This hood covers a swivelling camera under an aircraft's belly and carries its window. The datum is the crossing of the camera's axes. The hood hangs from a flat ring 95 × 86 mm, with 26 mm corners, centred 6 mm aft and reaching down to 8 mm above the datum, seal included; four 2.2 mm screws lie ±17 mm fore and aft and ±38 mm across from its centre. The window is a dome about the datum, 66 mm in diameter and 1 mm thick, facing forward and down at 45°; its rim lies 6 mm short of a hemisphere. The camera sweeps a radius of 28 mm, and its roll motor and bracket reach 40 mm aft. The mount is soft. A tongue on it, 6 mm wide, hangs 36 to 38 mm aft and ends 18.5 mm below the datum; it must stop the sway before the camera meets the window. Rain, sun, about 1 N of drag. 60 a year.

The hood combines a slanted seat, a flange and an inner pocket. A two-part mould drawn square to the flange could release them, once the pocket's walls had some draft, but 60 a year don't pay for it. So I print it, in ASA for the sun, standing on its flange with supports inside.

The body is a half capsule of 35 mm radius with a 12 mm straight part and a 1.2 mm wall. It leaves room behind for the roll motor and its bracket. The front is cut off at 45°, and the dome is bonded into that face and into the flange. The flange is 1.5 mm thick, with 2.5 mm screw holes.

A window of 32 mm inner radius leaves the camera about 4 mm. So a pocket with 1.6 mm walls surrounds the tongue, 2.5 mm clear ahead of it and at each side, and the hood's own wall stops it behind. The pocket's rim is 15 mm below the axes, so it overlaps the tongue by 3.5 mm.

The pocket also needs a floor. Without one, the hood's wall lies 5.6 mm below the tongue when that is 2.5 mm forward, so the camera can drop onto the window. So the pocket is filled up to 20 mm below the axes, 1.5 mm under the tongue; forward, sideways and down together come to 3.8 mm. The tongue hangs 37 mm behind the camera, so a shake of the finished mount must still show that its tilt doesn't use up the rest.

The model, in build123d:

```python
"""Blister. A hood over the roll motor. The window is bonded on its slanted face and in its flange.
A pocket round the bracket's tongue limits the sway of the dampers ahead, behind and to each side, and its floor limits it downward.
x runs aft from a point 6 behind the crossing of the camera's axes, z up from their level."""

import math
from build123d import *

PLY = 3
GIMBAL_X, GIMBAL_Z = 190, -35.5
GIMBAL_MOTOR_L = 12
LINK_T, LINK_X = 2, 22
BRACKET_X = LINK_X + LINK_T + GIMBAL_MOTOR_L
SWAY_TONGUE, SWAY_GAP, SWAY_WALL, SWAY_RIM, SWAY_FLOOR = (18.5, 6), 2.5, 1.6, -15, -20  # the bracket's tongue, long and wide, hangs free in a pocket of the blister
BLISTER_R, BLISTER_STRAIGHT, BLISTER_WALL, BLISTER_DRAFT, FLANGE_T = 35, 12, 1.2, 3, 1.5
WINDOW_R, WINDOW_T, WINDOW_RIM, WINDOW_TILT = 33, 1, 6, 45  # a dome about the crossing of the axes; its rim lies 6 short of a hemisphere
BLISTER_X = GIMBAL_X + BLISTER_STRAIGHT / 2
RING_Z = -26.5
RING_OUT = (95, 86, 26)
GASKET_T = 1
RING_SCREWS, RING_SCREW_CLEAR = [(x, y) for x in (-17, 17) for y in (-38, 38)], 2.5


def patch(x0, x1, y0, y1, radius=0):
    """A rectangle between four sides, with round corners."""
    face = Face(Wire.make_polygon([(x0, y0), (x1, y0), (x1, y1), (x0, y1)]))
    return face.fillet_2d(radius, face.vertices()) if radius else face


def block(x0, x1, y0, y1, z0, z1):
    return Solid.make_box(x1 - x0, y1 - y0, z1 - z0, Plane((x0, y0, z0)))


def holes(points, diameter):
    return [Face(Wire.make_circle(diameter / 2, Plane((x, y, 0)))) for x, y in points]


def sheet(outline, cutouts=(), tenons=(), thickness=PLY):
    """A flat piece, centred on its plane."""
    with BuildPart() as part:
        with BuildSketch() as sketch:
            add([outline, *tenons])
            if cutouts:
                add(list(cutouts), mode=Mode.SUBTRACT)
        extrude(sketch.sketch, amount=thickness / 2, both=True)
    return part.part


def grown(opening, by):
    return [edge + way * by for edge, way in zip(opening, (-1, 1, -1, 1))]


def ring_outline(size):
    return patch(-size[0] / 2, size[0] / 2, -size[1] / 2, size[1] / 2, size[2])


FLANGE_Z = RING_Z - GASKET_T - GIMBAL_Z  # above the gimbal's axes
WINDOW = Pos(GIMBAL_X - BLISTER_X, 0) * Rot(0, WINDOW_TILT - 180, 0)  # in the blister; z runs to its pole, forward and down


def blister_body(radius, height):
    """A half capsule under z = 0, with drafted walls up to height."""
    half, spread = BLISTER_STRAIGHT / 2, height * math.tan(math.radians(BLISTER_DRAFT))
    with BuildPart() as part:
        with BuildSketch(Plane.XZ) as side:
            with BuildLine():
                RadiusArc((0, -radius), (radius, 0), -radius)
                Polyline((radius, 0), (radius + spread, height), (0, height), (0, -radius))
            make_face()
        end = Solid.revolve(side.sketch.face(), 180, Axis.Z)
        add([end.moved(Pos(half, 0) * Rot(0, 0, -90)), end.moved(Pos(-half, 0) * Rot(0, 0, 90))])
        for turn in (90, -90):
            extrude(side.sketch.face().moved(Rot(0, 0, turn)), amount=half, both=True)
    return part.part


def dome(radius, inner=0):
    with BuildPart() as part:
        with BuildSketch(Plane.XZ) as side:
            Circle(radius)
            if inner:
                Circle(inner, mode=Mode.SUBTRACT)
            add(patch(0, radius + 1, WINDOW_RIM, radius + 1), mode=Mode.INTERSECT)
        revolve(side.sketch, Axis.Z)
    return part.part


seat = Plane(WINDOW).offset(WINDOW_RIM)
tongue = (GIMBAL_X + BRACKET_X - BLISTER_X, 2 * BLISTER_R, -SWAY_TONGUE[1] / 2, SWAY_TONGUE[1] / 2)
outside, inside = (block(*grown(tongue, by), low, SWAY_RIM) for by, low in ((SWAY_GAP + SWAY_WALL, -BLISTER_R), (SWAY_GAP, SWAY_FLOOR)))
pocket = (outside - inside) & blister_body(BLISTER_R - BLISTER_WALL / 2, FLANGE_Z)
with BuildPart() as part:
    add(blister_body(BLISTER_R, FLANGE_Z - FLANGE_T / 2).split(seat, Keep.BOTTOM))
    add(sheet(ring_outline(RING_OUT), holes(RING_SCREWS, RING_SCREW_CLEAR), thickness=FLANGE_T).moved(Pos(0, 0, FLANGE_Z - FLANGE_T / 2)))
    add(blister_body(BLISTER_R - BLISTER_WALL, FLANGE_Z + 1).split(seat.offset(-BLISTER_WALL), Keep.BOTTOM), mode=Mode.SUBTRACT)
    add(pocket)
    add(dome(WINDOW_R + 0.1).moved(WINDOW), mode=Mode.SUBTRACT)
    with Locations(seat):
        Cylinder(math.sqrt((WINDOW_R - WINDOW_T) ** 2 - WINDOW_RIM**2), 3 * BLISTER_WALL, mode=Mode.SUBTRACT)

result = part.part
```
